A status lamp tells the crew behind the helicopter what the aircraft is about to do. We need its housing, which also closes off the rear of the fuselage below the tail boom.

It hangs on the fuselage's rear bulkhead by two M5 threads, 60 mm to each side of the middle. Zero is midway between them, on the bulkhead's face. The lamp is bought and is bonded in: 124 mm wide at its top edge, 16 mm below zero, 80 mm wide at 58 mm below, and running to a blunt point at 72 mm below. Its flange sits 105 mm aft, and its body reaches 20 mm forward from there. The body is 0.1 mm smaller all round than this outline, and the flange 3 mm larger. The bulkhead ends 23 mm below zero, and a 4 mm lead comes in under it, 44 mm below zero.

The boom's underside is 39 mm above zero. Rain, vibration and exhaust-warmed air; hardly any load. The crew must be able to take it off with a hexagon key from behind. 30 a year.

It is a light hollow shell with a shape that no sheet folds to, and 30 a year pay for no mould. So it is sintered from PA12 and painted.

The shell tapers from 184 mm wide at the bulkhead to 156 mm at the lamp, with walls of about 3 mm. The rear wall has an opening in the lamp's outline, but 0.4 mm larger all round. The outline itself would leave the lamp only 0.1 mm all round, and sintering, which holds about 0.3 mm, and the paint can use that up. The larger opening leaves 0.5 mm, and the lamp's flange still covers it. The front wall is open in the middle for the lead and solid above, where the two M5 screws clamp it.

The screws sit deep inside, so each needs a straight way for its head and the key: a 10 mm hole from behind. The roof slopes down to the screws' level at the rear, so such a hole would break out through it in a thin, ragged edge. I open each way upward into a slot through the roof instead. The slots start 57 mm behind the bulkhead and run out at the rear, and every edge stays blunt.

The slots also let rain in, and on a closed floor water would stand 26 mm deep at the front before it ran out over the sill of the front opening. So a 6 mm drain hole goes through the floor, in the middle and 8 mm behind the bulkhead, close to the floor's lowest point.

CAD program (CadQuery, mm):

```python
"""Lamp housing. x runs across, y aft and z up; the brief's zero lies at x = 0, y = 680, z = 578."""

import cadquery as cq

BULKHEAD_Y = (668, 680)
CLEAR = {3: 3.4, 4: 4.5, 5: 5.5, 6: 6.6, 8: 9, 10: 11, 12: 13.5}


def both_sides(top, side, low):
    """An outline that is symmetric about u = 0, from the (u, v, corner radius) of its right half."""
    return (
        cq.Sketch()
        .polygon([(-top[0], top[1]), (-side[0], side[1]), low[:2], side[:2], top[:2], (-top[0], top[1])])
        .vertices(">>Y[1]")
        .fillet(side[2])
        .reset()
        .vertices("<Y")
        .fillet(low[2])
        .reset()
        .vertices(">Y")
        .fillet(top[2])
        .reset()
    )


def rim(w, top, low):
    return both_sides((w, top, 6), (w - 22, low + 14, 8), (0, low, 20))


def across(y):
    """A workplane across the housing; its normal points forward, to -y."""
    return cq.Workplane("XZ", origin=(0, y, 0))


ACCESS_D = 10
LAMP_SCREWS = [(-60, 578), (60, 578)]

back = BULKHEAD_Y[1]
body = across(back).placeSketch(
    rim(92, 594, 478),
    rim(78, 578, 492).moved(cq.Location(cq.Vector(0, 0, -105))),
).loft()
cavity = across(back + 3).placeSketch(
    rim(89, 591, 481),
    rim(75, 575, 495).moved(cq.Location(cq.Vector(0, 0, -99))),
).loft()

# the lamp's outline, 0.4 larger all round
window = across(back + 100).placeSketch(both_sides((62.7, 562.4, 6.4), (40.3, 519.7, 8.4), (0, 505.6, 20.4))).extrude(-5)
opening = across(back).placeSketch(rim(54, 560, 506)).extrude(-3)

screw_holes = across(back).pushPoints(LAMP_SCREWS).circle(CLEAR[5] / 2).extrude(-3)
access_holes = across(back + 3).pushPoints(LAMP_SCREWS).circle(ACCESS_D / 2).extrude(-102)
drain = cq.Workplane("XY", origin=(0, back + 8, 475)).circle(3).extrude(15)

# the screws' ways open into slots in the roof
slots = (
    cq.Workplane("XY", origin=(0, 0, LAMP_SCREWS[0][1]))
    .pushPoints([(x, back + 86) for x, z in LAMP_SCREWS])
    .slot2D(48 + ACCESS_D, ACCESS_D, 90)
    .extrude(20)
)

result = (
    body.cut(cavity)
    .cut(window)
    .cut(opening)
    .cut(screw_holes)
    .cut(access_holes)
    .cut(drain)
    .cut(slots)
)
```
